- Ends a vacuum hose and joins it to the user's pump.
- Pump inlet: male 1/4 SAE flare, 7/16-20 UNF, with a cone that seals on a rubber ring.
- Rubber ring (bought): about 10.6 mm outside, 5 mm bore, 3 mm thick. It must stay in when the hose is off the pump.
- Hose: 10 mm bore, 16 mm outside, soft with a steel helix, held by a clamp 9 mm wide. Its other end can be taken off while this one is screwed on.
- Passage at least 4.5 mm.
- Tightened with a spanner. Full vacuum, pump oil, resin vapour.
- Low cost matters more than comfort in fitting; 3,000 a year.

Since the hose's far end can come off, the whole part may turn with the hose while it is screwed on. That saves a swivel nut and its extra seal: the connector is one piece, turned from 19 mm hexagon bar in free-cutting C360 brass. The hexagon is left 12 mm long for the spanner.

The flare thread is tapped 10 mm deep. Behind it a recess, 3 mm long and undercut to 11.2 mm, takes the 10.6 mm rubber ring. A floor with a 5 mm hole backs the ring against the pump's cone.

A plain 9.9 mm recess would make the passage too narrow: squeezed by 0.7 mm on its outside, the ring closes by about 0.8 mm in its bore, to 4.2 mm, where 4.5 mm is needed. In the undercut the ring keeps its 5 mm bore until the cone squeezes it, and the 9.9 mm crests of the thread in front of it hold it in. Lying 0.3 mm off centre, it still leaves 4.7 mm open over the floor's hole. Flattened evenly by 0.3 mm, the ring would fill a recess of 10.8 mm and close to 4.4 mm; in 11.2 mm it has room to spread outward, and its bore stays above 5 mm. But the cone doesn't press evenly. So it is still to be tried, with the connector tightened on a pump's flare, whether a 4.5 mm pin passes the ring from the tail; if not, the ring needs a wider bore.

Past the floor the bore widens to 7 mm through the tail. The tail is 24.5 mm long with three crests of 11 mm on a 10 mm root, so the hose stretches by a tenth over each. The wall of 1.5 mm at the root carries the clamp.

CAD program (CadQuery, mm):

```python
"""Connector. One piece: it is screwed onto the pump before the hose's other end is fitted."""

import math
import cadquery as cq

FLARE_D = 11.11
SEAL_RECESS_D = 11.2  # undercut: the 10.6 mm ring lies free in it, behind the thread's 9.9 mm crests
BARB_D, BARB_ROOT, BARB_L, BARB_PITCH, BARB_BORE = 11, 10, 24.5, 6, 7
SLEEVE_D, SLEEVE_L, CONNECTOR_AF, CONNECTOR_L = 18, 10, 19, 22
FLARE_TAPPED = 10
FLARE_FLOOR = 13
FLARE_BORE = 5
TAIL_POINT_Z, DRILL_POINT = 15, 140  # the wider bore of the tail ends behind the floor that backs the seal


def half_section(points, plane="XZ"):
    """Closed outline of (radius, place along the axis), ready to revolve."""
    return cq.Workplane(plane).polyline(points).close()


def hex_chamfer(af, face, way):
    """Outline of the 30 degree chamfer on a hexagon's face."""
    r, corner = af / 2 - 0.2, af * 0.6
    return [(r, face), (corner, face + way * (corner - r) * math.tan(math.radians(30)))]


def hexagon(af, start, end):
    bar = cq.Workplane("XY").workplane(offset=start).polygon(6, af / math.cos(math.radians(30))).extrude(end - start)
    outline = [(0, start), *hex_chamfer(af, start, 1), *hex_chamfer(af, end, -1)[::-1], (0, end)]
    return bar.intersect(half_section(outline).revolve())


def barb(root):
    """Outline of a tail for 10 mm hose, from its root to its tip."""
    tip, points = root + BARB_L, [(BARB_ROOT / 2, root)]
    for k in (3, 2, 1):
        crest = tip - 1 - k * BARB_PITCH
        points += [(BARB_ROOT / 2, crest - 0.6), (BARB_D / 2, crest)]
    return points + [(BARB_ROOT / 2 - 0.3, tip)]


SLEEVE_OUTLINE = [(SLEEVE_D / 2 - 0.5, 0), (SLEEVE_D / 2, 0.5), (SLEEVE_D / 2, SLEEVE_L)]

full, tip = TAIL_POINT_Z + BARB_BORE / 2 / math.tan(math.radians(DRILL_POINT / 2)), CONNECTOR_L + BARB_L
tail_bore = half_section([(0, TAIL_POINT_Z), (BARB_BORE / 2, full), (BARB_BORE / 2, tip), (0, tip)]).revolve()

connector = (
    half_section([(0, 0), *SLEEVE_OUTLINE, *barb(CONNECTOR_L), (0, tip)])
    .revolve()
    .union(hexagon(CONNECTOR_AF, SLEEVE_L, CONNECTOR_L))
    .cut(cq.Workplane("XY").circle(FLARE_BORE / 2).extrude(tip))
    .cut(tail_bore)
    .cut(cq.Workplane("XY").workplane(offset=FLARE_TAPPED).circle(SEAL_RECESS_D / 2).extrude(FLARE_FLOOR - FLARE_TAPPED))
    .cut(cq.Workplane("XY").circle(FLARE_D / 2).extrude(FLARE_TAPPED))  # 1/4 SAE flare, female
)

result = connector
```
